- 800 a year, two on each robot.
- Job: tells an inductive switch on the fixed base which zone the turret has turned into.
- Seat: an upright flat on the turret's rim, 108 mm long, from the rim's underside (datum) to 45 mm above it. At that height a cable bracket juts out over one of the two dogs. Two M10 threads, 60 mm apart, 22 mm above the datum.
- Switch: its face looks up from 14 mm below the datum; it senses steel within 10 mm.
- A fixed stop block passes beneath, its top 17 mm below the datum.
- Cables hang close outside the rim, so nothing may stick out of the dog's outer face.
- Passing speed about 0.7 m/s; no load but its own weight. Weld spatter and dust.

An inductive switch needs a solid steel target close by. The dog is a C45 block of 100 x 54 mm that hangs 10 mm below the rim. That leaves 4 mm to the switch, well inside its 10 mm range, and 7 mm over the stop block.

The thickness comes from the screws. An M10 head is 10 mm high, and 8 mm of steel stays under it: 18 mm in all, with the heads flush in 18 mm counterbores. The same thickness gives the switch a broad lower edge to see.

The holes lie 5 mm above the dog's middle, which puts them on the turret's threads while the lower edge hangs down. The upper edge ends 44 mm above the datum, 1 mm under the cable bracket. The 100 mm length stays within the seat. The corners are rounded to 8 mm. It is milled from plate in two set-ups.

The model, in CadQuery:

```python
"""Zone dog. The origin is the middle of its back, 17 mm above the rim's underside; y points up, z outward from the seat."""

import cadquery as cq

CLEARANCE = {3: 3.4, 4: 4.5, 5: 5.5, 6: 6.6, 8: 9, 10: 11, 12: 13.5, 16: 17.5}
COUNTERBORE = {4: 8.5, 5: 9.5, 6: 11, 8: 15, 10: 18, 12: 20, 16: 30}
DOG_SIZE = (100, 54, 18)

# The screws' places lie on the face of the tapped piece, z toward the heads, which bear at grip.
DOG_SCREW_D = 10
DOG_SCREW_GRIP = 8
DOG_SCREW_PLACES = [(-30, 5), (30, 5)]

dog = (
    cq.Workplane("XY")
    .box(*DOG_SIZE, centered=(True, True, False))
    .edges("|Z")
    .fillet(8)
)

# Clearance holes through the grip, counterbored from under the head
dog = (
    dog.faces(">Z")
    .workplane(origin=(0, 0, 0))
    .pushPoints(DOG_SCREW_PLACES)
    .cboreHole(CLEARANCE[DOG_SCREW_D], COUNTERBORE[DOG_SCREW_D], DOG_SIZE[2] - DOG_SCREW_GRIP)
)

result = dog
```
